This is the right leg of a flat toy robot, with a boot whose toe points outward, and with artwork on its front face. It hangs from a fixed hip pin, the datum here: an 8.2 mm journal with two sprung pads that need an 8.5 mm hole to press on. They resist turning with 1 mN·m or more, and the leg must stay at any angle from hanging to 80° outward.

The stand's top face is 85 mm below the pin, and the other leg's pin is 40 mm to the inside. An arm 20 mm wide turns about a point 40 mm above and comes down to 40° from vertical. The slot is 1.2 mm deep. Expect 5 N from a finger, in the leg's plane. We make 20,000 figures a year.

What limits the length is the corner of the boot, not the sole. With the sole 75.5 mm below the pin and the boot reaching 20 mm outward, the rounded toe corner sweeps a radius of 77 mm, which clears the stand's top by 8 mm.

The leg is 20 mm wide with a half-round root about the pin. The arm at its lowest leaves 40 × sin 40° − 10 = 15.7 mm, and the root takes 10. Hanging straight, the two legs are 20 mm apart.

The boot is 30 mm long and 26 mm high, with corners of 5 and 6 mm radius and a 4 mm radius at the instep.

The material is 1 mm printed card, cut with its eye in one stroke of a steel-rule die. At 1.3 g, centred 38 mm below the pin, the leg asks 0.5 mN·m when level, half of what the weakest brake gives.

The part in build123d (millimetres):

```python
"""Right leg."""

from build123d import *

CARD = 1
EYE_D = 8.5  # every punched hole
LIMB_HALF = 10
ROOT = [(LIMB_HALF, LIMB_HALF, LIMB_HALF), (-LIMB_HALF, LIMB_HALF, LIMB_HALF)]  # half round about the pivot
LEG_LENGTH, BOOT_LENGTH, BOOT_HEIGHT = 75.5, 30, 26
SOLE_R, TOE_R, INSTEP_R = 6, 5, 4
LEG_OUTLINE = [
    *ROOT,
    (-LIMB_HALF, -LEG_LENGTH, SOLE_R),
    (BOOT_LENGTH - LIMB_HALF, -LEG_LENGTH, SOLE_R),
    (BOOT_LENGTH - LIMB_HALF, BOOT_HEIGHT - LEG_LENGTH, TOE_R),
    (LIMB_HALF, BOOT_HEIGHT - LEG_LENGTH, INSTEP_R),
]


def rounded_outline(corners):
    """A polygon with a radius of its own at each corner."""
    with BuildSketch() as outline:
        Polygon(*[(x, y) for x, y, _ in corners], align=None)
        for x, y, radius in corners:
            fillet(outline.vertices().sort_by_distance((x, y, 0))[0], radius)
    return outline.sketch


outline = LEG_OUTLINE

with BuildPart() as card:
    extrude(rounded_outline(outline), CARD, dir=(0, 0, 1))
    Hole(EYE_D / 2)

result = card.part
```
